- Gives a seated user a grip on each side of the seat pad.
- Datum: centre of the cross run, on the seat's centreline; distances run forward.
- It is welded across a mounting plate 70 mm wide, which has M8 threads 59 mm behind and 21 mm ahead of the datum.
- The pad's shell begins about 28 mm ahead and reaches 173 mm to each side where the hands are.
- Each side carries, in line, a trim ring 9 mm long, a rubber grip 206 mm long and 38 across, and an end cap that covers the last 5 mm. Ring and cap are bored 25.6.
- Each end takes a welded-in M8 plug, turned to suit.
- Load: 750 N down on each grip, about 170 mm ahead.
- Hands need 20 mm beside the pad.
- 1,500 a year, painted.

One U-shaped tube does the job with two bends and no joints near the hands. The trim's bore sets a 25 mm outside diameter.

The sides stand 215 mm from the centreline. Less half a grip and the pad's 173 mm, that leaves 23 mm for the fingers. They reach 278 mm forward. The bends have a 50 mm radius, two diameters, which suits draw bending, and leave 228 mm straight. Ring, grip and cap need 220.

The worst section is at the mounting plate's edge, 180 mm in from the grip. Bending is 750 × 180 = 135 Nm and twist 750 × 170 = 128 Nm. With a 3 mm wall, these combine to about 171 MPa, under half the yield of S355.

The cross run is 12.5 mm in radius, so it passes behind the pad's shell and clears the forward thread.

The part in CadQuery (millimetres):

```python
"""Handle bar."""

import cadquery as cq

BAR_D = 25
BAR_WALL = 3
BAR_BEND = 50
BAR_Y = 215
BAR_REACH = 278

path = (
    cq.Workplane("XY")
    .moveTo(BAR_REACH, -BAR_Y)
    .lineTo(BAR_BEND, -BAR_Y)
    .tangentArcPoint((0, -BAR_Y + BAR_BEND), relative=False)
    .lineTo(0, BAR_Y - BAR_BEND)
    .tangentArcPoint((BAR_BEND, BAR_Y), relative=False)
    .lineTo(BAR_REACH, BAR_Y)
)

result = (
    cq.Workplane("ZY", origin=(BAR_REACH, -BAR_Y, 0))
    .circle(BAR_D / 2)
    .circle(BAR_D / 2 - BAR_WALL)
    .sweep(path)
)
```
